House the radio gear of a combat robot so that shocks, dust and metal chips don't stop it. From the centre of the housing's base, four rubber mounts with M6 threads stand at (±24, ±54) mm. Inside go a receiver of 46 × 33 × 17 mm and a battery pack of 44 × 42 × 12 mm, side by side on 3 mm foam at (∓24, −22), and a circuit board of 80 × 54 mm centred at (0, 32), with 3.2 mm holes at (±36, 9) and (±36, 40) and solder joints underneath. A flat cover with a switch, reaching 15 mm below it, closes the top. A bundle of leads leaves toward +y, through a slit foam strip of 64 × 14 × 6 mm, and one aerial wire toward −y, near the receiver. There is about 100 mm of height. One is needed a year, and it must not screen the aerial.

A plastic housing doesn't screen the aerial, and one a year means printing. PETG takes knocks without shattering.

The box is 104 × 140 × 48 mm, with 2.4 mm walls and a 3 mm floor. That leaves 99 × 135 mm inside for the board and, beside it, the receiver and pack. The switch ends 15 mm above the pack.

Eight round posts, 8 mm across, grow from the floor. Four hold the board 9 mm above the floor, clear of its solder joints. Four at (±40, ±65) reach the rim for the cover. Each has a 2.3 mm hole, 9.5 mm deep, for 2.9 mm tapping screws. The floor has 6.6 mm holes for the mounts.

Leads leave through a notch of 64 × 14 mm, and the aerial through one 8 mm wide. Both are open at the top, so wires with plugs can be laid in, and the box prints on its floor without support. The foam strip fills the leads' notch. The aerial's notch, left open, would be a gap of 8 × 14 mm round one thin wire, and let dust and metal chips in to the live circuit board. So a slit foam plug, 8 × 14 mm and 6 mm thick, is glued into it. The slit runs from the plug's top to half its height, so the wire is still laid in from above, and the cover closes over it.

CAD program (CadQuery, mm):

```python
"""Radio box."""

import cadquery as cq

CLEAR = {4: 4.5, 5: 5.5, 6: 6.6, 8: 9, 10: 11}  # clearance holes for screws
RADIO = (104, 140, 48)
RADIO_WALL = 2.4
RADIO_FLOOR = 3
RADIO_FEET = [(x, y) for x in (-24, 24) for y in (-54, 54)]
RADIO_BOSSES = [(x, y) for x in (-40, 40) for y in (-65, 65)]
RADIO_NOTCH = (64, 14)
BOARD_Y = 32
BOARD_LIFT = 9
BOARD_HOLES = [(x, y) for x in (-36, 36) for y in (-23, 8)]
RECEIVER_AT = (-24, -22)

long, wide, high = RADIO
box = cq.Workplane("XY").rect(long, wide).extrude(high).edges("|Z").fillet(5)
cavity = (
    cq.Workplane("XY", origin=(0, 0, RADIO_FLOOR))
    .rect(long - 2 * RADIO_WALL, wide - 2 * RADIO_WALL)
    .extrude(high)
    .edges("|Z")
    .fillet(5 - RADIO_WALL)
)
box = box.cut(cavity)

for places, top in ((RADIO_BOSSES, high), ([(x, BOARD_Y + y) for x, y in BOARD_HOLES], RADIO_FLOOR + BOARD_LIFT)):
    bosses = cq.Workplane("XY").pushPoints(places).circle(4).extrude(top)
    screws = cq.Workplane("XY", origin=(0, 0, top)).pushPoints(places).circle(2.3 / 2).extrude(-9.5)  # for 2.9 tapping screws
    box = box.union(bosses).cut(screws)

feet = cq.Workplane("XY").pushPoints(RADIO_FEET).circle(CLEAR[6] / 2).extrude(RADIO_FLOOR)
notches = cq.Workplane("XY", origin=(0, 0, high))
leads = notches.center(0, wide / 2).rect(RADIO_NOTCH[0], 3 * RADIO_WALL).extrude(-RADIO_NOTCH[1])  # way out for the leads
aerial = (
    cq.Workplane("XY", origin=(RECEIVER_AT[0], -wide / 2, high))
    .rect(8, 3 * RADIO_WALL)
    .extrude(-RADIO_NOTCH[1])
)  # and for the aerial, whose wire runs through a slit foam plug glued in here

result = box.cut(feet).cut(leads).cut(aerial)
```
